Each motor stacks 162 of these sheets, about 57 mm long in all, to form the stator core of a six-pole servo motor: 486,000 a year.

- Housing: bore 89.91, into which the stack is shrunk.
- Rotor: 51.1 over its band. A bearing 47 across also passes through.
- Winding: nine coils, each with two legs 60° apart, so 18 evenly spaced leg places. A leg is 44 turns of 1.0 mm wire, inside 0.2 mm creased film.
- A key screw, 4 mm wide, reaches 1.3 in from the rim at one point.
- Top speed 4,000 rpm, so the field alternates at 200 Hz. Peak torque 13.5 N m.
- The sheets must hold together as one block before winding.

At 200 Hz eddy losses call for thin sheet: M270-35A, 0.35 thick, coated with bonding varnish so that the stack sets into a block. Nearly half a million a year justifies a progressive die.

The rim is 90 ±0.05, tight in the 89.91 bore. The bore is 52, which leaves 0.45 a side round the rotor. Teeth are 4.8 wide with parallel flanks, so flux density stays even along them and the slot widens outward for copper. Each slot has about 80 mm² for 44 × 0.785 = 34.6 mm² of copper, plus film and the gaps between round wires.

Slot mouths are 2.5 wide, enough to feed in the 1.0 wire. The floor's corners are R0.6, because creased film can't fill a sharp one. About 6 mm of back iron remains. The notch, 4.2 x 1.5, slides over the key screw and lies behind a tooth, where it takes least from the flux path.

The model, in CadQuery:

```python
"""Stator lamination."""

from math import cos, pi, tan
import cadquery as cq

STATOR_D = 90
STATOR_BORE = 52
SHEET = 0.35
SLOTS, TOOTH_W, SLOT_MOUTH, SLOT_TOP, SLOT_FLOOR, SLOT_ROUND = 18, 4.8, 2.5, 27.2, 39, 0.6  # the corner takes the liner's crease
NOTCH_W = 4.2
NOTCH_DEPTH = 1.5


def slot_half_width(u, inset=0):
    """Half a slot's width, u from the axis, between teeth with parallel flanks."""
    half = pi / SLOTS
    return u * tan(half) - (TOOTH_W / 2 + inset) / cos(half)


def slot_corners(top, floor, inset):
    return [(u, side * slot_half_width(u, inset)) for u, side in ((top, -1), (floor, -1), (floor, 1), (top, 1))]


def slot_outline(top, inset=0):
    """A slot along +X from top to its floor, less inset along flanks and floor."""
    corners = slot_corners(top, SLOT_FLOOR - inset, inset)
    return cq.Sketch().polygon(corners + corners[:1]).vertices(">X").fillet(SLOT_ROUND - inset).reset()


def notch_outline():
    return (
        cq.Sketch()
        .push([(0, STATOR_D / 2)])
        .rect(NOTCH_W, 2 * NOTCH_DEPTH)
        .reset()
        .vertices()
        .fillet(0.4)
        .reset()
    )


sheet = cq.Workplane("XY").circle(STATOR_D / 2).circle(STATOR_BORE / 2).extrude(SHEET)
sheet = sheet.polarArray(0, 0, 360, SLOTS).placeSketch(slot_outline(SLOT_TOP)).cutBlind(SHEET)
sheet = sheet.polarArray(STATOR_BORE / 2 + 1, 0, 360, SLOTS).rect(4, SLOT_MOUTH).cutBlind(SHEET)
notch = cq.Workplane("XY").placeSketch(notch_outline()).extrude(SHEET)

result = sheet.cut(notch)
```
